We need a cover for the spare probe ports in the back wall of an inert gas glovebox. Two go on each machine, 600 a year, and users take them off by hand.

The port ends in an ISO 2861 flange of size 40: 55 mm outside, with a recess 41.2 mm across and 2.5 deep. A centring ring with an O-ring lies between port and cover, and its lip needs the same recess in the cover. A hinged clamp grips both rims, each 3 mm thick at the edge and sloping back at 15°. Behind the slope the clamp leaves an opening 44 mm across.

The gas inside is dry nitrogen or argon, at most 20 mbar above or below the room. The cover must be tight and survive wiping with alcohol.

The standard settles the front and the rim, so what remains is how thick to make the closed middle. The pressure hardly matters: 20 mbar on 41 mm is under 3 N.

I make the cover 6 mm thick overall. The recess takes 2.5, which leaves a solid floor of 3.5 mm. The sloping back runs down from 55 to 40 mm across and ends 5 mm behind the face. The last millimetre is a plain land 40 mm across, well inside the clamp's 44 mm opening.

It is turned from 304 bar, which stands alcohol and needs no coating on the seal face. Face and recess are cut first in one chucking, so they are true to each other; then the piece is parted off and the slope is turned. With no hole and no weld, there is no path for a leak but the O-ring.

The part in build123d (millimetres):

```python
"""KF40 blank."""

from math import radians, tan
from build123d import *

PIPE_D = 40
PIPE_BORE = 36
KF = {40: (55, 41.2, PIPE_D, PIPE_BORE), 25: (40, 26.2, 28, 24), 50: (75, 52.2, 52, 48)}  # ISO 2861: outside, recess, tube, bore


def outline(points):
    """A sketch through corners (x, y) or (x, y, radius); a negative radius is a chamfer."""
    with BuildSketch() as sketch:
        with BuildLine():
            Polyline(*[p[:2] for p in points], close=True)
        make_face()
        for p in points:
            if len(p) > 2 and p[2]:
                (fillet if p[2] > 0 else chamfer)(sketch.vertices().sort_by_distance((p[0], p[1], 0))[0], abs(p[2]))
    return sketch.sketch


def turned(profile, on=Location(), mode=Mode.ADD):
    """A profile of (r, z) revolved about z of a place."""
    revolve(on * (Plane.XZ * outline(profile)), Axis(on.position, Plane(on).z_dir), mode=mode)


def kf_profile(size, length, bore=None):
    """ISO 2861 small flange: its face on z = 0, its neck running to -length."""
    outside, recess, tube, clear = KF[size]
    inner, back = (clear if bore is None else bore) / 2, 3 + (outside - tube) / 2 * tan(radians(15))
    return [(inner, -KF_RECESS), (recess / 2, -KF_RECESS), (recess / 2, 0), (outside / 2, 0), (outside / 2, -3), (tube / 2, -back), (tube / 2, -length), (inner, -length)]


KF_RECESS = 2.5
size = 40
length = 6
bore = 0

with BuildPart() as part:
    turned(kf_profile(size, length, bore))

result = part.part
```
